The lid of a vacuum chamber has a service hatch that must stand clear above an outer cover. Design the vacuum-tight neck between the lid and the hatch's flange.

Heights are from the lid's upper face:
- At the bottom: the lid, 50 mm thick 5083 aluminium, with an opening of 340 mm on the same axis.
- At 237.2 mm: the underside of an ISO-K 400 flange ring in the same alloy, bore 400 mm, outside 450 mm.
- Clamp claws reach in under the flange to a radius of 218 mm. Stay inside that.

There is vacuum within and air outside. The atmosphere presses the hatch down with about 13 kN. Reactive gases and oxide dust reach the inside, which is wiped clean through the hatch. Ten a year.

A plain cylinder does this, and its bore should equal the flange's 400 mm, so that no step forms under the flange. At the bottom the lid's smaller opening leaves a flat ledge 30 mm wide, which a cloth can reach. I cut a 5083 plate by laser, roll it and close it with one seam. The alloy matches its neighbours, so it can be welded to both. Turning such a ring from solid would make chips of nearly the whole block.

The length is 237.2 mm. The wall is 6.35 mm, which makes the outside 412.7 mm and leaves 12 mm to the claws.

The loads are small on this wall. The hatch's 13 kN over 8100 mm² gives 1.6 MPa, and the outside pressure gives 0.1 × 206 / 6.35 = 3.2 MPa round the hoop. Thinner plate would carry them. I keep the thicker wall for the weld onto the heavy lid, which draws much heat and would make a thin edge hard to join tightly.

The part in CadQuery (millimetres):

```python
"""Hatch neck."""

import cadquery as cq

LID_T = 50
LID_Z = 1480
LID_TOP = LID_Z + LID_T
HATCH_BORE = 400
HATCH_T = 17
HATCH_WEB = 5.6
HATCH_Z = 1787
HATCH_WALL = 6.35

result = (
    cq.Workplane("XY")
    .circle(HATCH_BORE / 2 + HATCH_WALL)
    .circle(HATCH_BORE / 2)
    .extrude(HATCH_Z - HATCH_WEB / 2 - HATCH_T - LID_TOP)
)
```
